Connects one solid wire of a data cable to a circuit board, without stripping. Eight to a jack make 4,000,000 a year.

Datum: the board's rear face. The board is 0.8 thick with plated holes of 0.75, soldered from the far side. The terminals stand in rows at 2.8 pitch. The wire is pushed straight toward the board with up to 30 N and comes to rest across the terminal, its centre 7.2 to 7.5 from the board. There is room up to 9.3 from the board. A plastic plate, 4.8 to 5.8 from the board, braces the terminal sideways.

Copper is 0.51 to 0.64, insulation 0.95 to 1.55 over all. The joint must stay tight for years in dry rooms, and the terminal must stand by itself until it is soldered.

The insulation has to be cut and the copper kept under spring pressure, so this is a slotted blade, stamped from phosphor bronze in spring temper and tinned for solder and copper.

It is 0.4 thick, 2.2 wide and 9.1 long above the board, which leaves 0.6 to the next one. The slot is 0.32 wide and 5.2 long, so the wire lies 3.3 to 3.6 from its root. The tines are 0.94 wide there and yield at 680 × 0.4 × 0.94² / (6 × 3.45) = 11.6 N. The thinnest copper already spreads them that far. Thicker copper sets them a little, so a rewired terminal needs the same gauge or a thicker one.

The mouth narrows from 1.3 to 0.65 and then to 0.32, blunt for the insulation and slim for the copper. The tail is 0.7 x 0.4, or 0.81 over its corners, and so bites in the 0.75 hole.

CAD program (FreeCAD, mm):

```python
"""IDC terminal. Lies flat, its shoulder at the origin; the bevelled mouth of its slot cuts the insulation."""

import FreeCAD as App
import Part
from FreeCAD import Vector

BOARD_T = 0.8
TAIL_OUT = 0.5
TAIL_POINT = 0.3
POINT_L = 0.4
IDC_T, IDC_W, IDC_L, IDC_R = 0.4, 2.2, 9.1, 0.1
IDC_TIP_W = 1.8
IDC_TAIL = 0.7  # its corners bite into the hole, so that the blade stands while it is soldered
IDC_SLOT, IDC_SLOT_L = 0.32, 5.2
IDC_MOUTH = [(1.3, 0), (0.65, 0.45), (IDC_SLOT, 0.95)]  # width and depth: blunt for the insulation, slim for the copper


def both_sides(half):
    """An outline, from the points of its right half."""
    return [*half, *[(-x, y) for x, y in reversed(half)]]


def idc_outline():
    tail = -BOARD_T - TAIL_OUT
    return both_sides([(TAIL_POINT / 2, tail), (IDC_TAIL / 2, tail + POINT_L), (IDC_TAIL / 2, 0),
                       (IDC_W / 2, 0), (IDC_W / 2, IDC_L - IDC_SLOT_L), (IDC_TIP_W / 2, IDC_L),
                       *[(width / 2, IDC_L - depth) for width, depth in IDC_MOUTH], (IDC_SLOT / 2, IDC_L - IDC_SLOT_L)])


points = [Vector(x, y, 0) for x, y in idc_outline()]
blade = Part.Face(Part.makePolygon([*points, points[0]])).extrude(Vector(0, 0, IDC_T))
upright = [edge for edge in blade.Edges if edge.BoundBox.ZLength > IDC_T / 2]
result = blade.makeFillet(IDC_R, upright)
Part.show(result)
```
